- Gives a drone's 16 L pesticide tank a thread for its filler cap.
- The tank is rotomoulded HDPE with a 3 mm wall. Its neck ends in a flat top about 112 mm across, with a rounded edge; the opening can be routed to suit. This flat top is the datum.
- Cap: internal thread of 124 mm, pitch 3 mm, lying 5 to 12.5 mm above the datum.
- The cap's foam seal must be pressed by a flat rim at 15.5 mm.
- Users pour from a bucket: at least 85 mm clear.
- The joint to the tank must be tight for good and stand hand-tightening of the cap, without a gasket to age.
- Volume: 300 a year.

A tight joint without a gasket means a weld, and a weld needs the tank's own plastic. So the ring is HDPE, round all over for spin welding, and turned from pipe because 300 a year won't pay for a threaded mould.

A spigot of 103.8 mm enters a 104 mm opening as deep as the wall and centres the ring while it spins. The foot then melts onto the flat land outside the opening.

The 124 mm thread stops 5 mm above the tank, with a plain 119 mm neck under it, so the cap's skirt never reaches the weld. Behind the thread the bore is 110 mm, which leaves about 5 mm of wall and a rim 5 mm wide for the seal. Lower down the bore narrows to 98 mm. This stiffens the foot and still gives more than the 85 mm asked for.

The model, in build123d:

```python
"""Neck ring. The filler's thread, spin-welded to the tank. z = 0 is the top of the closed cap; the tank's flat top lies at z = -21"""

from build123d import *

TANK_WALL = 3
CAP_T = 3.5
NECK_THREAD = 124
NECK_RELIEF = 5
NECK_BORE = 98
NECK_OPENING = 104
CAP_SEAL_SET = 2
NECK_LAND = -21


def about_z(points):
    """The half section [(diameter, z), ...] of a piece that is turned about z."""
    return Face(Wire.make_polygon([(d / 2, 0, z) for d, z in points]))


NECK_TOP = -CAP_T - CAP_SEAL_SET
NECK_OUTSIDE = [(NECK_THREAD - 4, NECK_TOP), (NECK_THREAD, NECK_TOP - 2), (NECK_THREAD, NECK_LAND + NECK_RELIEF), (NECK_THREAD - 5, NECK_LAND + NECK_RELIEF), (NECK_THREAD - 5, NECK_LAND),
                (NECK_OPENING - 0.2, NECK_LAND), (NECK_OPENING - 0.2, NECK_LAND - TANK_WALL)]
NECK_INSIDE = [(NECK_BORE, NECK_LAND - TANK_WALL), (NECK_BORE, NECK_LAND + 3), (NECK_THREAD - 14, NECK_LAND + 3), (NECK_THREAD - 14, NECK_TOP)]
points = NECK_OUTSIDE + NECK_INSIDE

with BuildPart() as piece:
    revolve(about_z(points), Axis.Z)

result = piece.part
```
